- Holds a pump's inlet body against the manifold and carries all the feed water between them.
- Datum: under the bolt's head. Outward from the manifold the stack is a 1.5 mm copper ring, the inlet body's eye (23.06 mm wide, 21.25 mm bore), and another 1.5 mm ring. The rings have 21 mm bores and need centring.
- The manifold's face is therefore 26.06 mm from the datum. Its port is G1/2, threaded 12.8 mm deep.
- Water enters the eye from one side, at mid-width, and must flow whichever way the tightened bolt points.
- 15.5 L/min at up to 6 bar and 50 °C.
- Tightened with an ordinary spanner.
- Needed: 5,000 a year.

Clamping and plumbing share one piece here: a hollow bolt, turned from 24 mm hexagon bar in C360 brass.

It is 36 mm long under the head, so 9.9 mm enters the port. An 11 mm bore runs from the tip and carries the water at 2.7 m/s. One 8 mm drill right through at mid-eye gives two inlets, together slightly larger than the bore.

Between head and thread the bolt is waisted to 18 mm. That leaves a 1.6 mm gap all round inside the eye, so water reaches the inlets at any angle. A 20.86 mm land under the head centres the outer ring and the eye, and the thread's crests do the same at the manifold.

The weakest section is at the cross drilling, with about 100 mm² of brass left. The bore stops short of the head, which stays solid.

The model, in CadQuery:

```python
"""Suction bolt."""

import math

import cadquery as cq

G12 = (20.96, 1.814)

OUT_RING, IN_RING = 2.03, 1.5  # thickness of the sealing washers
IN_FLATS = 24
PLUG_HEAD = 7.5
IN_REACH = 10
OUT_EYE_W = 22
IN_EYE_W = OUT_EYE_W + 2 * (OUT_RING - IN_RING)

waist, bore, cross = 18, 11, 8
middle = IN_RING + IN_EYE_W / 2  # half the stack that it clamps
length = round(2 * middle + IN_REACH)
thread_end = IN_REACH + 3 - length
chamfer = 0.7 * G12[1]

# a hexagon whose corners are turned off at 30 degrees
corners, bevel = round(1.13 * IN_FLATS, 1), round(0.045 * IN_FLATS, 1)

head = (
    cq.Workplane("XY")
    .polygon(6, IN_FLATS / math.cos(math.pi / 6))
    .extrude(PLUG_HEAD)
    .intersect(
        cq.Workplane("XZ")
        .polyline([
            (0, 0),
            (corners / 2, 0),
            (corners / 2, PLUG_HEAD - bevel),
            ((IN_FLATS - 0.5) / 2, PLUG_HEAD),
            (0, PLUG_HEAD),
        ])
        .close()
        .revolve(360, (0, 0), (0, 1))
    )
)

shank = (
    cq.Workplane("XZ")
    .polyline([
        (0, -length),
        (G12[0] / 2 - chamfer, -length),
        (G12[0] / 2, chamfer - length),
        (G12[0] / 2, thread_end),
        (waist / 2, thread_end),
        (waist / 2, -4),
        ((G12[0] - 0.1) / 2, -4),
        ((G12[0] - 0.1) / 2, 0),
        (0, 0),
    ])
    .close()
    .revolve(360, (0, 0), (0, 1))
)

drilling = (
    cq.Workplane("XZ")
    .polyline([(0, -length), (bore / 2, -length), (bore / 2, -7), (0, -7 + 0.3 * bore)])
    .close()
    .revolve(360, (0, 0), (0, 1))
)

cross_hole = (
    cq.Workplane("XZ", origin=(0, 0, -round(middle)))
    .circle(cross / 2)
    .extrude(20, both=True)
)

result = head.union(shank).cut(drilling).cut(cross_hole)
```
